A heating block sits in a service drawer on top of a lift carriage. A pair of rails, one at each side, guides the drawer and keeps it from lifting.

- The carriage's top is flat aluminium, 10 mm thick, with room for 184 mm of rail in the sliding direction. It may be drilled and tapped.
- The drawer's floor is an anodised aluminium plate, 170 mm wide and 5 mm thick, sliding on the carriage. At the front it has ears reaching 9 mm beyond each side, which must stop at the front end of those 184 mm.
- A heat sink on the drawer reaches 80 mm from the centre line.
- Clips on the lift's rods come down 94.7 mm from the centre line.
- Upward load: 50 N at each rail, on as little as 20 mm of its length when the drawer is nearly out.
- 1,000 a year; occasional sliding, no regular greasing.

Between the heat sink at 80 mm and the rod clips at 94.7 mm there is room for a 12 mm wide bar, placed from 82 to 94 mm. It is 8 mm high and 184 mm long, so its end face is the stop for the drawer's ears.

A rebate 3.15 mm wide and 5.3 mm high takes the plate's edge, with 0.15 mm of play at the side and 0.3 mm above. The lip left over it is 2.7 mm thick. With 50 N on 20 mm of length, its bending stress is 50 x 3.15 / 24.3 = 6.5 MPa.

Free-cutting brass slides on the anodised plate without regular grease. The bar is sawn from flat stock and the rebate milled. Three M3 screws, 70 mm apart, hold it down. They are countersunk to keep the top clear, and lie 1.5 mm outside the bar's middle, near the centre of the solid part beside the rebate.

CAD program (build123d, mm):

```python
"""Drawer rail. It stands on z = 0 with its middle at the origin; the drawer's centre line lies at y = -88."""

from build123d import *

SLED_HALF = 85
SLED_T = 5
CARRIAGE_HALF = 92
RAIL, RAIL_Y, RAIL_PLAY, RAIL_HOLES = (2 * CARRIAGE_HALF, 12, 8), 88, 0.15, [(x, 1.5) for x in (-70, 0, 70)]
UP = (Align.CENTER, Align.CENTER, Align.MIN)
CUT = Mode.SUBTRACT
CLEAR = {3: 3.4, 4: 4.5, 5: 5.5, 6: 6.6}
SUNK = {3: 6.9, 4: 9.2}  # countersinks for ISO 10642


def pins(plane, points, d, depth):
    """Cutters for holes that go down from plane."""
    return [Solid.make_cylinder(d / 2, depth, Plane(plane.from_local_coords(p), z_dir=-plane.z_dir)) for p in points]


def sunk(plane, points, d, depth):
    """Cutters for countersunk clearance holes."""
    cones = [Solid.make_cone(SUNK[d] / 2, 0, SUNK[d] / 2, Plane(plane.from_local_coords(p), z_dir=-plane.z_dir)) for p in points]
    return cones + pins(plane, points, CLEAR[d], depth)


with BuildPart() as rail:
    Box(*RAIL, align=UP)
    with Locations((0, SLED_HALF + RAIL_PLAY - RAIL_Y)):
        Box(RAIL[0], RAIL[1], SLED_T + 2 * RAIL_PLAY, align=(Align.CENTER, Align.MAX, Align.MIN), mode=CUT)
    add(sunk(Plane.XY.offset(RAIL[2]), RAIL_HOLES, 3, RAIL[2]), mode=CUT)

result = rail.part
```
